This is the frame of a wire feeder that rides on a welding robot's arm. The datum is the middle of its underside, with x to the back and z up.

It stands on four M6 posts at x = −120 and 135, y = ±66. A 3 kg wire drive bolts to its floor with four M5 screws at x = −105 and 65, y = −20 and 40. The wire runs straight through at y = 0, z = 77: in at the back by an M12 coupling, out at the front by an M20 torch connector.

The back also takes M20 sockets at (y, z) = (−20, 154) and (−52, 120), and M12 fittings at (44, 50), (−26, 30) and (8, 30).

A hood, 324 × 173 mm inside and 180 mm high, drops over it. Its M5 screws enter from both sides at x = ±146, z = 39 and 153. The torch cable may pull with 100 N. 800 a year.

The frame is one sheet of 3 mm 5052-H32, laser-cut and bent into a floor with two end walls. With the hood off, both sides are open for work on the wire drive. The holes for both wire fittings are cut in one blank, so they stay in line sideways.

The end walls are 320 mm apart outside and 179 mm high, just inside the hood. Each has two tabs bent round its sides. The tabs stiffen the walls and stand 173 mm apart outside, where they meet the hood. Pressed-in M5 nuts in them take the hood's screws, because 3 mm of aluminium is too thin for a lasting thread. Their holes are drilled after bending, so that they line up with the hood.

The cable's pull bends the front wall at its foot: 100 × 77 / (158 × 3² / 6) = 32 MPa, which this alloy holds easily. The 3 mm inner radius suits it too.

The frame is painted.

The part in CadQuery (millimetres):

```python
"""Feeder chassis."""

import math
import cadquery as cq

CLEAR = {3: 3.4, 4: 4.5, 5: 5.5, 6: 6.6, 8: 9, 10: 11, 12: 13.5, 16: 17.5}
FEEDER_L = 324
FEEDER_W = 176
FEEDER_H = 182
FEEDER_T = 3
HOOD_T = 1.5
HOOD_SCREWS = [(s * 146, h) for s in (1, -1) for h in (39, 153)]
FEEDER_FEET = [(x, y) for x in (-120, 135) for y in (-66, 66)]
WIRE_UP = 77  # the filler wire's line over the feeder's underside
K_FACTOR = 0.38


def corners(w, h, about=(0, 0)):
    return [(about[0] + i * w / 2, about[1] + j * h / 2) for i, j in ((1, 1), (-1, 1), (-1, -1), (1, -1))]


def setback(t):
    """From the line of a square bend to the outside of its flange."""
    return 2 * t - math.radians(90) * (t + K_FACTOR * t) / 2


CHASSIS_END, CHASSIS_SIDE, CHASSIS_H, CHASSIS_TABS = FEEDER_L / 2 - 2, FEEDER_W / 2 - HOOD_T, FEEDER_H - 3, (22, 166)
CHASSIS_HALF, CHASSIS_HEEL = CHASSIS_SIDE - 2 * FEEDER_T - 1.5, CHASSIS_END - 2 * setback(FEEDER_T)
CONTROL_AT, CURRENT_AT, GAS_AT, WIRE_AT = (-20, 154), (-52, 120), (44, 50), (0, WIRE_UP)
COOLANT_AT = [(-26, 30), (8, 30)]  # capped: this torch is gas-cooled
WIRE_DRIVE_SCREWS = corners(170, 60, (-20, 10))
CLINCH_D = 6.4


def feeder_chassis_tray():
    """The floor with its two upright ends."""
    room = (
        cq.Workplane("XY", origin=(0, 0, FEEDER_T))
        .box(2 * (CHASSIS_END - FEEDER_T), 2 * CHASSIS_HALF, CHASSIS_H, centered=(True, True, False))
        .edges("|Y and <Z")
        .fillet(FEEDER_T)
    )
    return (
        cq.Workplane("XY")
        .box(2 * CHASSIS_END, 2 * CHASSIS_HALF, CHASSIS_H, centered=(True, True, False))
        .edges("|Y and <Z")
        .fillet(2 * FEEDER_T)
        .cut(room)
        .edges("|X and >Z")
        .fillet(6)
    )


def feeder_chassis_tabs():
    """The four tabs that turn in from the ends to carry the hood."""
    x, y, t = CHASSIS_END, CHASSIS_SIDE, FEEDER_T
    tip = CHASSIS_HEEL - 18
    tab = (
        cq.Workplane("XY", origin=(0, 0, CHASSIS_TABS[0]))
        .moveTo(x, CHASSIS_HALF)
        .lineTo(x, y - 2 * t)
        .tangentArcPoint((x - 2 * t, y), relative=False)
        .lineTo(tip, y)
        .lineTo(tip, y - t)
        .lineTo(x - 2 * t, y - t)
        .tangentArcPoint((x - t, y - 2 * t), relative=False)
        .lineTo(x - t, CHASSIS_HALF)
        .close()
        .extrude(CHASSIS_TABS[1] - CHASSIS_TABS[0])
        .edges("|Y and <X")
        .fillet(3)
    )
    pair = tab.union(tab.mirror("XZ"))
    return pair.union(pair.mirror("YZ"))


floor_holes = (
    cq.Workplane("XY")
    .pushPoints(FEEDER_FEET)
    .circle(CLEAR[6] / 2)
    .extrude(FEEDER_T)
    .pushPoints(WIRE_DRIVE_SCREWS)
    .circle(CLEAR[5] / 2)
    .extrude(FEEDER_T)
)
wire_inlet = cq.Workplane("YZ", origin=(-CHASSIS_END, 0, 0)).center(0, WIRE_UP).circle(20.5 / 2).extrude(FEEDER_T)
large_outlets = (
    cq.Workplane("YZ", origin=(CHASSIS_END, 0, 0))
    .pushPoints([CONTROL_AT, CURRENT_AT])
    .circle(20.5 / 2)
    .extrude(-FEEDER_T)
)
small_outlets = (
    cq.Workplane("YZ", origin=(CHASSIS_END, 0, 0))
    .pushPoints([GAS_AT, WIRE_AT, *COOLANT_AT])
    .circle(12.5 / 2)
    .extrude(-FEEDER_T)
)
hood_nuts = cq.Workplane("XZ").pushPoints(HOOD_SCREWS).circle(CLINCH_D / 2).extrude(CHASSIS_SIDE + 1, both=True)

chassis = (
    feeder_chassis_tray()
    .union(feeder_chassis_tabs())
    .cut(floor_holes)
    .cut(wire_inlet)
    .cut(large_outlets)
    .cut(small_outlets)
    .cut(hood_nuts)
)

result = chassis
```
